This is the rear half of the weather cover round a patrol robot's pan-tilt drive, 60 a year, in rain to IP43; sizes are in mm from the pan axis, heights from the ground. It meets the front half at x 0, whose 3 wide, 3.5 deep groove runs up both sides (y ±65, from 579 up ±58) and over the top at 688, its middle 2.75 inside this line, and holds 3 mm foam to be squeezed to 2; M3 threads wait in a plate at x −40.8, at y ±51, 506 and 556 high, a pulley reaches x −57.5 at 590 and a smaller one x −52.5 at 545, and a 52 mm gearbox boss passes the floor at 443 above a fixed base plate at 418. The tilt shaft, 628 high, leaves through 18 × 26 × 4 seals at y ±53 to ±57; 10 mm stop pins, screwed in from outside once the cover is on and set in sealant, stick out at x −46.3, 640 high, arms with heels that reach 22 from the tilt axis swing outside y ±60, and a guard sweeps a 62.5 radius about the tilt axis.

With its seal seats, bosses and tongue, this shell would need a mould with slides, so 60 a year are sintered from PA12, filled and painted. The wall is 2.5 mm.

The crest is a 60 mm radius about the tilt axis, which keeps 2.5 mm to the sweeping guard at every angle. The neck is 116 mm wide and passes between the arms. A bulge at the back clears the larger pulley, and the wall below it keeps 1 mm to the smaller.

A tongue, 2.4 wide and 1.5 long, enters the front half's groove and presses the foam to 2 mm. The floor's joint has no foam and lets water drain. A 92 mm skirt hangs to 1 mm above the base plate.

Half of each shaft seal's seat is formed in the sides, and 10.6 mm holes pass the stop pins. Four bosses rest on the plate, with the screw heads sunk in 6.4 mm wells.

The model, in CadQuery:

```python
"""Rear cover."""

import math
import cadquery as cq

PLATE = 4.76
CLEAR = {2.5: 2.9, 3: 3.4, 4: 4.5, 5: 5.5, 6: 6.6, 8: 9}
FOAM_GAP = 2
DECK_Z = 408
TILT_Z = 628
TILT_RANGE = 47                              # each way from level, to the stops; the controller uses 45
BASE_Z = DECK_Z + FOAM_GAP
BASE_T = 7.94
BASE_TOP = BASE_Z + BASE_T
COVER_Z, COVER_FRONT, COVER_REAR, COVER_Y, COVER_WALL, COVER_EDGE = 442, 100, -56, 65, 2.5, 3
LEDGE_Z, LEDGE_DROP, NECK_Y, CREST_R = 579, 9, 58, 60   # the crest is round about the tilt axis
CREST_Z = TILT_Z + CREST_R
BUMP_X, BUMP_Y, BUMP_Z, BAND_FRONT = (-64, -19), 69, (542, 610), 22
SKIRT_D = 92
COVER_SCREW_Y, COVER_SCREW_Z = 51, (506, 556)   # the screws in the four bosses
SEAM_FLANGE, SEAM_TONGUE = (5.5, 5), (2.4, 1.5)   # widths, and lengths along x
NECK_SEAL_D, NECK_SEAL_W, NECK_SEAL_Y = 26, 4, 53                 # lip seal 18 x 26 x 4
BOX_X = 36
LID_BOSS_D = 52
TILT_NECK_D = 18
STOP_BAR = 11.112
STOP_BAR_Y = 50.5
STOP_D, STOP_LENGTH = 10, 12                 # the stop pins, on which both arms land
STOP_X = BOX_X + PLATE + STOP_BAR / 2
ARM_R = 18

SIDES = (1, -1)
STOP_Z = TILT_Z + (STOP_X * math.cos(math.radians(TILT_RANGE)) - ARM_R - STOP_D / 2) / math.sin(math.radians(TILT_RANGE))
COVER_SCREWS = [(s * COVER_SCREW_Y, z) for z in COVER_SCREW_Z for s in SIDES]


def beside(corners, gap):
    """The corners of an open line that runs gap to the left of the given one."""
    spots = [cq.Vector(*c) for c in corners]
    ways = [(b - a).normalized() for a, b in zip(spots, spots[1:])]
    out = []
    for spot, a, b in zip(spots, ways[:1] + ways, ways + ways[-1:]):
        moved = spot + cq.Vector(-a.y - b.y, a.x + b.x) * (gap / (1 + a.dot(b)))
        out.append((moved.x, moved.y))
    return out


def pedestal_body(wall):
    """The pedestal's skin, or with a wall the room in it; only the half behind x = 0 is true to shape."""
    low, edge = COVER_Z + wall, COVER_EDGE - wall / 2
    trunk = (
        cq.Workplane("XY", origin=(0, 0, low))
        .rect(-2 * (COVER_REAR + wall), 2 * (COVER_Y - wall))
        .extrude(LEDGE_Z - wall - low)
        .edges("|Z")
        .chamfer(edge)
    )
    if not wall:
        band = [
            (BUMP_X[1] - COVER_EDGE, -BUMP_Y),
            (BAND_FRONT, -COVER_Y),
            (BAND_FRONT, COVER_Y),
            (BUMP_X[1] - COVER_EDGE, BUMP_Y),
        ]
        trunk = trunk.union(
            cq.Workplane("XY", origin=(0, 0, BUMP_Z[0])).polyline(band).close().extrude(LEDGE_Z - BUMP_Z[0])
        )
    for s in SIDES:
        ledge = cq.Plane(
            origin=(0, s * NECK_Y, LEDGE_Z), xDir=(1, 0, 0), normal=(0, s * LEDGE_DROP, COVER_Y - NECK_Y)
        )
        trunk = trunk.cut(cq.Workplane(ledge).workplane(offset=-wall).rect(300, 100).extrude(50))

    foot, crest_r = LEDGE_Z - 10, CREST_R - wall
    neck = (
        cq.Workplane("XZ")
        .moveTo(-crest_r, foot)
        .lineTo(-crest_r, TILT_Z)
        .threePointArc((0, TILT_Z + crest_r), (crest_r, TILT_Z))
        .lineTo(crest_r, foot)
        .close()
        .extrude(NECK_Y - wall, both=True)
        .faces("<Y or >Y")
        .edges("not <Z")
        .chamfer(edge)
    )
    bump = (
        cq.Workplane("XY")
        .box(BUMP_X[1] - BUMP_X[0] - 2 * wall, 2 * (BUMP_Y - wall), BUMP_Z[1] - BUMP_Z[0] - 2 * wall)
        .edges()
        .chamfer(edge)
        .translate((sum(BUMP_X) / 2, 0, sum(BUMP_Z) / 2))
    )
    skirt_low = BASE_TOP + 1 - wall
    skirt = (
        cq.Workplane("XY", origin=(0, 0, skirt_low))
        .circle(SKIRT_D / 2 - wall)
        .extrude(COVER_Z + 2 * COVER_WALL - skirt_low)
    )
    return trunk.union(neck).union(bump).union(skirt)


SEAM_HALF = [
    (COVER_Y, COVER_Z + 1),
    (COVER_Y, LEDGE_Z - LEDGE_DROP),
    (NECK_Y, LEDGE_Z),
    (NECK_Y, CREST_Z - COVER_EDGE - 1),
    (NECK_Y - COVER_EDGE - 1, CREST_Z),
]
SEAM_LINE = SEAM_HALF + [(-y, z) for y, z in SEAM_HALF[::-1]]
SEAM_DEPTH = SEAM_TONGUE[1] + FOAM_GAP


def seam_strip(gap, width):
    """A strip along the covers' joint, up one side, over the crest and down the other; the floor is left to drain."""
    line = beside(SEAM_LINE, gap)
    return cq.Workplane("YZ").polyline(line + beside(line, width)[::-1]).close()


seat = -(BOX_X + PLATE)
reach = -COVER_FRONT - seat
bosses = (
    cq.Workplane("YZ", origin=(seat, 0, 0))
    .pushPoints(COVER_SCREWS)
    .circle(10 / 2)
    .extrude(reach)
    .intersect(pedestal_body(COVER_WALL / 2))
)

cover = pedestal_body(0).cut(pedestal_body(COVER_WALL))

# the floor closes round the pan gearbox's lid
cover = cover.union(
    cq.Workplane("XY", origin=(0, 0, COVER_Z))
    .circle(SKIRT_D / 2)
    .circle((LID_BOSS_D + 0.6) / 2)
    .extrude(COVER_WALL)
)
cover = cover.union(seam_strip(1, SEAM_FLANGE[0] - 1).extrude(SEAM_FLANGE[1], both=True))

# round the tilt shaft's lip seals
tilt = cq.Workplane("XZ", origin=(0, 0, TILT_Z))
for s in SIDES:
    cover = cover.union(
        tilt.workplane(offset=s * (NECK_SEAL_Y - 1))
        .circle((NECK_SEAL_D + 6) / 2)
        .extrude(s * (NECK_Y - NECK_SEAL_Y))
    )

# only the rear half stays
cover = cover.cut(cq.Workplane("YZ").rect(400, 2000).extrude(COVER_FRONT))

# the rear cover's tongue presses the gaskets in the front cover's groove
tongue = seam_strip((SEAM_FLANGE[0] - SEAM_TONGUE[0]) / 2, SEAM_TONGUE[0]).extrude(SEAM_TONGUE[1])
tongue = tongue.cut(
    cq.Workplane("XY", origin=(0, 0, COVER_Z)).box(SEAM_DEPTH, 2 * COVER_Y, 1.3, centered=(False, True, False))
)
cover = cover.union(tongue).union(bosses)

# screw holes, with room for the heads
for d, start in ((CLEAR[3], seat), (6.4, seat - 3)):
    cover = cover.cut(
        cq.Workplane("YZ", origin=(start, 0, 0)).pushPoints(COVER_SCREWS).circle(d / 2).extrude(reach)
    )

# tilt shaft and its seals
cover = cover.cut(tilt.circle((TILT_NECK_D + 2) / 2).extrude(COVER_Y, both=True))
for s in SIDES:
    cover = cover.cut(
        tilt.workplane(offset=s * NECK_SEAL_Y).circle((NECK_SEAL_D - 0.2) / 2).extrude(s * NECK_SEAL_W)
    )

# stop pins
cover = cover.cut(
    cq.Workplane("XZ", origin=(-STOP_X, 0, STOP_Z))
    .circle((STOP_D + 0.6) / 2)
    .extrude(STOP_BAR_Y + STOP_LENGTH, both=True)
)

result = cover
```
